An encoder at the back of a servo motor has to be covered against splashes, to IP44. Heights are from the motor's rear face. The encoder's board is 46 mm across, with a flat 22 mm from the axis at 45°; plugs on it reach 24.8 mm, and a slack loop of wires above them about 33 mm. M3 threads lie on a 61 mm circle at 0, 90, 180 and 285°. A foam ring, 55 × 48 mm and 2 mm thick, seals on the face and works at 1.3 mm. The 8.5 mm cable leaves sideways at 45°, 27 mm up, through a grommet for a 12 mm hole in a flat 2 mm wall, with 16 mm lips. The motor is 76 mm square, and 60 mm is free behind it. The air inside reaches 90 °C. Annual quantity: 3,000.

Sealing depends on an even squeeze of the foam, not on how hard someone turns a screw. Each of the four ears has a foot 1.3 mm high that meets the motor's face, so the ring always ends at its working height. The feet also keep the ring centred.

The cap is a drum 54 mm across with 2 mm walls, 36.7 mm high above the foam, so its roof clears the loop of wires. A grommet seals badly on a curve, so the drum has a facet at the outlet, 24.5 mm from the axis, with a 12 mm hole. The board's flat leaves room for it.

Flame-retardant, glass-filled PBT stands the 90 °C. The mould opens along the axis with 1° of draft, and one slide forms the outlet. The flange is 2.4 mm thick, with ears at the four uneven screw positions, so the outlet can only point one way.

CAD program (CadQuery, mm):

```python
"""Encoder cap. z = 0 lies on the gasket."""

import math
import cadquery as cq

FLANGE_T = 8
FRAME_L = 96
REAR_T = 6  # thickness of the rear shield
MOTOR_L = 148  # flange face to the end of the cap
FRAME_END_AT = FLANGE_T + FRAME_L
BODY_END_AT = FRAME_END_AT + REAR_T
DRAFT_PLASTIC = 1
ROOT_R = 0.5
CLEAR = {3: 3.4, 4: 4.5, 5: 5.5}
CAP_D, CAP_WALL, CAP_R, CAP_FLANGE_D, CAP_FLANGE_T = 54, 2, 3, 57, 2.4
CAP_PCD, CAP_EAR_D, CAP_FOOT_D = 61, 9.6, 5.6  # the screws clamp through four feet, which set the squeeze
CAP_ANGLES = (0, 90, 180, 285)  # uneven, so that it fits one way only
GASKET_FITTED = 1.3
CAP_H = MOTOR_L - BODY_END_AT - GASKET_FITTED
OUTLET_ANGLE, OUTLET_Z, OUTLET_R, OUTLET_HOLE, FACET_Z = 45, 27, 24.5, 12, 17.5  # the cable's grommet


def tan(degrees):
    return math.tan(math.radians(degrees))


def polar(r, degrees):
    return (r * math.cos(math.radians(degrees)), r * math.sin(math.radians(degrees)))


def turned(point, degrees):
    """The point (x, y), turned about the origin."""
    c, s = polar(1, degrees)
    return (point[0] * c - point[1] * s, point[0] * s + point[1] * c, *point[2:])


CAP_HOLES = [polar(CAP_PCD / 2, a) for a in CAP_ANGLES]
CAP_EARS = [turned(hole, -OUTLET_ANGLE) for hole in CAP_HOLES]  # on the cap, whose outlet is along its x


def cap_flange():
    def beside_ear(edge):
        c = edge.Center()
        # the circle's own seam lies at y = 0
        return abs(math.hypot(c.x, c.y) - CAP_FLANGE_D / 2) < 0.01 and abs(c.y) > 1

    ears = cq.Workplane("XY").pushPoints(CAP_EARS).circle(CAP_EAR_D / 2).extrude(CAP_FLANGE_T)
    return (
        cq.Workplane("XY")
        .circle(CAP_FLANGE_D / 2)
        .extrude(CAP_FLANGE_T)
        .union(ears)
        .edges("|Z")
        .filter(beside_ear)
        .fillet(2)
    )


CAP_OUTLET_Z = OUTLET_Z - GASKET_FITTED


def cap_body(wall):
    """The cap's skin, or with a wall its room: a drafted drum with a facet for the grommet."""
    r, top, lean = CAP_D / 2 - wall, CAP_H - wall, tan(DRAFT_PLASTIC)
    step = FACET_Z - GASKET_FITTED - wall + 0.5 * bool(wall)
    facet = lambda z: OUTLET_R - wall - lean * (z - CAP_OUTLET_Z)
    drum = (
        cq.Workplane("XZ")
        .polyline([(0, 0), (r, 0), (r - lean * top, top), (0, top)])
        .close()
        .revolve(360, (0, 0, 0), (0, 1, 0))
        .faces(">Z")
        .edges()
        .fillet(CAP_R - wall)
    )
    beyond_facet = (
        cq.Workplane("XZ")
        .polyline([(facet(step), step), (CAP_D, step), (CAP_D, CAP_H + 1), (facet(CAP_H + 1), CAP_H + 1)])
        .close()
        .extrude(CAP_D, both=True)
        .edges("|Y")
        .edges("<Z")
        .edges("<X")
        .fillet(ROOT_R + wall)
    )
    return drum.cut(beyond_facet)


def at_flange_root(edge):
    p = edge.positionAt(0.5)
    return abs(p.z - CAP_FLANGE_T) < 0.01 and math.hypot(p.x, p.y) < CAP_D / 2 + 0.1


feet = cq.Workplane("XY").pushPoints(CAP_EARS).circle(CAP_FOOT_D / 2).extrude(-GASKET_FITTED)
screw_holes = cq.Workplane("XY").pushPoints(CAP_EARS).circle(CLEAR[3] / 2).extrude(CAP_H, both=True)
outlet = cq.Workplane("YZ").center(0, CAP_OUTLET_Z).circle(OUTLET_HOLE / 2).extrude(CAP_D)

cap = (
    cap_body(0)
    .union(cap_flange())
    .edges()
    .filter(at_flange_root)
    .fillet(ROOT_R)
    .cut(cap_body(CAP_WALL))
    .union(feet)
    .cut(screw_holes)
    .cut(outlet)
)

result = cap
```
